Where a cloth sleeve covers a robot's joint, its top edge needs a firm support on the module ahead. Datum: the middle of that module's end wall, at its top; x toward the joint.

1. The wall is 10 mm thick and 70 mm wide, with M3 threads in its top edge at y ±29.5.
2. A slit rubber cable seal sits in the wall's top and must be held down.
3. The cloth lies on top. A clamp plate presses it with M3 screws at x 12, y ±21.
4. The cloth should drape over a rounded front and reach about 70 mm out.
5. A 6 mm post with an M3 thread hangs below at x 63, y 0, to guide a cable.
6. Nothing but the clamp's screws may stand up under the cloth.
7. Allow for a stone pressing 50 N on the tip. Six a year.

A flat tongue does all of this, so I cut it by laser from 3 mm 6061. Threads and countersinks are added in a jig, and the upper edges are rounded by hand with a file and emery cloth.

It is 70 mm wide like the wall, and its front is a half circle of 35 mm radius, so the cloth meets no corner in plan. The laser leaves the plate's upper edges square, and these would chafe the cloth, so they are rounded to 0.5 mm, along the outline and round the 34 mm hole. It runs from x -5, covering the wall's full thickness and pressing the cable seal down, to x 72.

The two wall screws and the post's screw are countersunk, so their heads don't chafe the cloth. The clamp's screws go into threads in the plate itself, so no nuts are needed below.

A 34 mm hole in the nose saves weight. The post's screw sits halfway between that hole and the front edge, with equal metal on both sides.

With 50 N on the tip, the plate sees 50 x 67 / (70 x 3² / 6) = 32 MPa at the wall. Beside the hole it peaks at about 36 MPa, so the hole costs little strength.

The part in CadQuery (millimetres):

```python
"""Sleeve former. Origin: the centre of the round front, on the plate's underside, z up; the brief's datum lies at x -37."""

import cadquery as cq

FACE = 82
TUB_Y1 = 75
YAW_OUT = 35
CHEEK_R = 35
BULK_T, BULK_IN = 10, FACE - TUB_Y1
BULK_X = -YAW_OUT - BULK_IN + BULK_T / 2  # the wall's middle, from the centre of the round front
CHEEK_BOLT = 29.5
FORMER_T = 3
FORMER_EDGE = 0.5  # rounds the upper edges, which would chafe the cloth
CLAMP_Y = 10
CLAMP_BOLT = 21
LOOP_POST_AT = (26, 0)
CLEAR = {3: 3.4, 4: 4.5, 5: 5.5}
COUNTERSINK = {3: 6.8, 4: 9.1}

CLAMP_BOLTS = [(CLAMP_Y - YAW_OUT, s * CLAMP_BOLT) for s in (-1, 1)]
CHEEK_BOLTS = [(BULK_X, s * CHEEK_BOLT) for s in (-1, 1)]


def round_nose():
    """The round top that shows through the sleeve."""
    back = -YAW_OUT - BULK_IN
    return (
        cq.Workplane("XY")
        .moveTo(0, CHEEK_R)
        .lineTo(back, CHEEK_R)
        .lineTo(back, -CHEEK_R)
        .lineTo(0, -CHEEK_R)
        .threePointArc((CHEEK_R, 0), (0, CHEEK_R))
        .close()
    )


def make_sleeve_former():
    return (
        round_nose()
        .moveTo(0, 0)
        .circle(17)
        .extrude(FORMER_T)
        .faces(">Z")
        .edges()
        .fillet(FORMER_EDGE)
        .faces(">Z")
        .workplane(origin=(0, 0, FORMER_T))
        .pushPoints(CLAMP_BOLTS)
        .hole(3)
        .pushPoints(CHEEK_BOLTS + [LOOP_POST_AT])
        .cskHole(CLEAR[3], COUNTERSINK[3], 90)
    )


result = make_sleeve_former()
```
